The left wing of a drone plugs onto its fuselage at a rib of 355 mm chord and 48 mm thickness, under skins 0.5 mm thick; 100 are needed a year. From the leading edge, aft and above the chord line, it holds a 34 mm sleeve at 156 and 10 mm, an 18 mm sleeve at 242 and 9 mm, and a 53 × 12.5 mm power plug at 203 and 7 mm. Two toggle latches of up to 1,000 N, 22 mm wide and reaching 48 mm outboard of the joint, stand 78 and 265 mm aft, their bases 6 mm below the upper skin, each with two 2.9 mm tapping screws 24 and 40 mm outboard of the joint. One rotor at full thrust pushes the wing up with 103 N, 580 mm ahead of the larger sleeve, which the two sleeves must share, in damp and at -15 to 50 °C.

Sleeves, plug and latches all meet here, at different depths and under a curved skin. Sintered PA12 puts every seat in one piece and needs no tool.

The thrust puts 103 N × 666 / 86 = 800 N on the larger sleeve and nearly 700 N the other way on the smaller. The rib is therefore solid between them, round the plug's opening, for its full 16 mm depth. Elsewhere it is a 2 mm end face with a 1.2 mm rim that backs the skins.

The sleeves' bores are 0.3 mm larger than the tubes, for adhesive. The plug's opening goes right through, for its leads. They are soldered on before the plug is bonded in, as its solder cups end 15 mm deep, still inside the nylon.

A latch needs more length than 16 mm. Two tables reach 56 mm into the wing, each with a 3 mm floor and a deeper rib along the screw line for the 2.3 mm pilot holes. Their pockets are 24 mm wide and sink the latches 6 mm into the wing.

CAD program (FreeCAD, mm):

```python
"""Root rib left.

x runs forward from the leading edge, y outboard from the joint, z up from the chord line.
The sleeves' places, MAIN_TUBE and REAR_TUBE, are in the aircraft's axes; TO_WING brings them into these.
"""

import math
import FreeCAD as App
import Part
from FreeCAD import Vector

WING_WALL = 0.5
GLUE = 0.15  # bond line
SEAM = 0.09  # from a parting to the rim of each half
WING_ROOM = WING_WALL + GLUE
THIN_WALL = 1.2
SCREW_PILOT = 2.3
WING_FRAME = App.Placement(Vector(111, 150, 306), App.Rotation(Vector(1, 0, 0), 0.55) * App.Rotation(Vector(0, 1, 0), -2.3))
WING_ROWS = [(0, 0, -355, 0, 48), (1290, -128, -314, 0, 25)]  # y, leading edge, trailing edge, rise, thickness
CAMBER = 0.02
HALF_EDGE = WING_WALL + SEAM
ROOT_RIB = 16
MAIN_TUBE, REAR_TUBE = (-45, 310), (-131, 305.5)  # x, z
MAIN_SLEEVE = 34
REAR_SLEEVE = 18
WING_LATCH_X, LATCH_SINK, LATCH_POCKET = (-78, -265), 6, (-29, 51, 26)  # pocket: from, to, width of the skin's opening above it; the pocket is 2 mm narrower
WING_PLUG_X = -203
PLUG = (53, 12.5)
LATCH_SCREWS = [(24, 0), (40, 0)]


def steps(a, b, count):
    return [a + (b - a) * k / count for k in range(count + 1)]


def through(rows, x):
    """The row at x, on straight lines through the two rows."""
    first, last = rows
    t = (x - first[0]) / (last[0] - first[0])
    return [a + t * (b - a) for a, b in zip(first[1:], last[1:])]


def closed(*edges):
    """A closed wire of curves in order, with straight lines across the gaps between them."""
    sides = []
    for a, b in zip(edges, edges[1:] + edges[:1]):
        sides += [a, Part.makeLine(a.valueAt(a.LastParameter), b.valueAt(b.FirstParameter))]
    return Part.Wire(sides)


def curve(points):
    spline = Part.BSplineCurve()
    spline.interpolate(Points=points, Parameters=[float(k) for k in range(len(points))])
    return spline.toShape()


def block(x0, x1, y0, y1, z0, z1, at=App.Placement()):
    return Part.makeBox(x1 - x0, y1 - y0, z1 - z0, Vector(x0, y0, z0)).transformed(at.toMatrix())


def rod(start, end, d, at=App.Placement()):
    start, end = Vector(*start), Vector(*end)
    return Part.makeCylinder(d / 2, (end - start).Length, start, end - start).transformed(at.toMatrix())


def slab(x0, x1, y0, y1, z0, z1, radius, at=App.Placement()):
    """A block with its upright edges rounded."""
    box = block(x0, x1, y0, y1, z0, z1)
    upright = [e for e in box.Edges if e.BoundBox.ZLength > (z1 - z0) / 2]
    return box.makeFillet(radius, upright).transformed(at.toMatrix())


def facing(origin, z, x):
    return App.Placement(origin, App.Rotation(x, z.cross(x), z, "ZXY"))


class Panel:
    """A lifting surface along y: rows of leading edge, trailing edge, rise and thickness; NACA four-digit sections."""

    def __init__(self, rows, camber=0.0, edge=HALF_EDGE):
        self.rows, self.camber, self.edge = rows, camber, edge

    def _skin(self, y, u):
        nose, tail, rise, thick = through(self.rows, y)
        s, chord = u * u, nose - tail
        half = 5 * thick * (0.2969 * abs(u) - 0.126 * s - 0.3516 * s ** 2 + 0.2843 * s ** 3 - 0.1036 * s ** 4) + self.edge * s
        return Vector(nose - chord * s, y, rise + 4 * self.camber * chord * s * (1 - s) + math.copysign(1, u) * half)

    def point(self, y, u, inset=0.0):
        """u runs from -1 at the trailing edge below, round the nose at 0, to 1 at the trailing edge above."""
        way = (self._skin(y, u + 1e-4) - self._skin(y, u - 1e-4)).normalize()
        sweep = through(self.rows, y + 0.5)[0] - through(self.rows, y - 0.5)[0]  # a swept nose keeps its wall; the allowance fades toward the flanks
        return self._skin(y, u) + Vector(-way.z - (math.hypot(1, sweep) - 1) * max(way.z, 0) ** 2, 0, way.x) * inset

    def u_at(self, x, y):
        nose, tail = through(self.rows, y)[:2]
        return math.sqrt((nose - x) / (nose - tail))

    def height(self, x, y, side):
        """z of the upper (1) or lower (-1) skin, or of the mean line (0)."""
        u = self.u_at(x, y)
        return self._skin(y, side * u).z if side else (self._skin(y, u).z + self._skin(y, -u).z) / 2

    def line(self, y, u0, u1, inset=0.0):
        return curve([self.point(y, u, inset) for u in steps(u0, u1, 32 if u0 * u1 < 0 else 16)])

    def ring(self, y, inset=0.0, first=0.0, last=1.0):
        if first:
            return closed(self.line(y, -last, -first, inset), self.line(y, first, last, inset))
        return closed(self.line(y, -last, last, inset))

    def solid(self, y0, y1, inset=0.0, first=0.0, last=1.0):
        return Part.makeLoft([self.ring(y, inset, first, last) for y in (y0, y1)], True, True)

    def seat(self, x, y, side, sink=0.0):
        """A place on the skin: x forward, z out."""
        def at(x, y):
            return Vector(x, y, self.height(x, y, side))
        forward = (at(x + 5, y) - at(x - 5, y)).normalize()
        out = forward.cross(at(x, y + 5) - at(x, y - 5)) * side
        return facing(at(x, y), out, forward) * App.Placement(Vector(0, 0, -sink), App.Rotation())


wing = Panel(WING_ROWS, CAMBER)
TO_WING = WING_FRAME.inverse()
QUARTER_TURN = App.Placement(Vector(0, 0, 0), App.Rotation(Vector(0, 0, 1), 90))
WING_LATCHES = [wing.seat(x, 0, 1, LATCH_SINK) * QUARTER_TURN for x in WING_LATCH_X]
WING_PLUG = facing(Vector(WING_PLUG_X, 0, wing.height(WING_PLUG_X, 0, 0)), Vector(0, 1, 0), Vector(1, 0, 0))  # plugs: z from the socket to the plug


def latch_pilots(place, holes=LATCH_SCREWS):
    return [rod((x, y, 1), (x, y, -10), SCREW_PILOT, place) for x, y in holes]


def latch_backing(place, x0, x1, half, holes):
    """What a latch or keeper is screwed into: a floor, and a rib along its screws."""
    rib = max(y for _, y in holes) + 4
    return [block(x0, x1, -half, half, -3, 30, place), block(x0, x1, -rib, rib, -12, 0, place)]


def latch_pocket(place):
    start, end, width = LATCH_POCKET
    return slab(start, end, -width / 2 + 1, width / 2 - 1, 0, 30, 3, place)


def plug_room(place, size, z0, z1, wall=GLUE):
    return slab(-size[0] / 2 - wall, size[0] / 2 + wall, -size[1] / 2 - wall, size[1] / 2 + wall, z0, z1, 3 + wall, place)


def span_tube(at, d, y0, y1, place=App.Placement()):
    return rod((at[0], y0, at[1]), (at[0], y1, at[1]), d, place)


SLEEVES = [(MAIN_TUBE, MAIN_SLEEVE), (REAR_TUBE, REAR_SLEEVE)]


def make_root_rib():
    # Solid between the sleeves, which take the pitching moment of the rotor's thrust as two opposite forces
    reach = LATCH_POCKET[1] + 5

    room = wing.solid(2, reach + 1, WING_ROOM + THIN_WALL, 0.1, 0.95)
    for at, d in SLEEVES:
        room = room.cut(span_tube(at, d + 5, 140, 170, TO_WING))
    room = room.cut(block(REAR_TUBE[0], MAIN_TUBE[0], 140, 170, 250, 350, TO_WING))
    room = room.fuse(block(-400, 10, ROOT_RIB, reach + 2, -50, 50)).removeSplitter()
    for place in WING_LATCHES:
        for backing in latch_backing(place, -1, reach + 1, 15, LATCH_SCREWS):
            room = room.cut(backing)

    part = wing.solid(0, reach, WING_ROOM, 0, 0.97)
    part = part.cut(room)
    for at, d in SLEEVES:
        part = part.cut(span_tube(at, d + 2 * GLUE, 140, 220, TO_WING))
    part = part.cut(plug_room(WING_PLUG, PLUG, -1, 20))
    for place in WING_LATCHES:
        for tool in [latch_pocket(place), *latch_pilots(place)]:
            part = part.cut(tool)
    return part.removeSplitter()


result = make_root_rib()
Part.show(result)
```
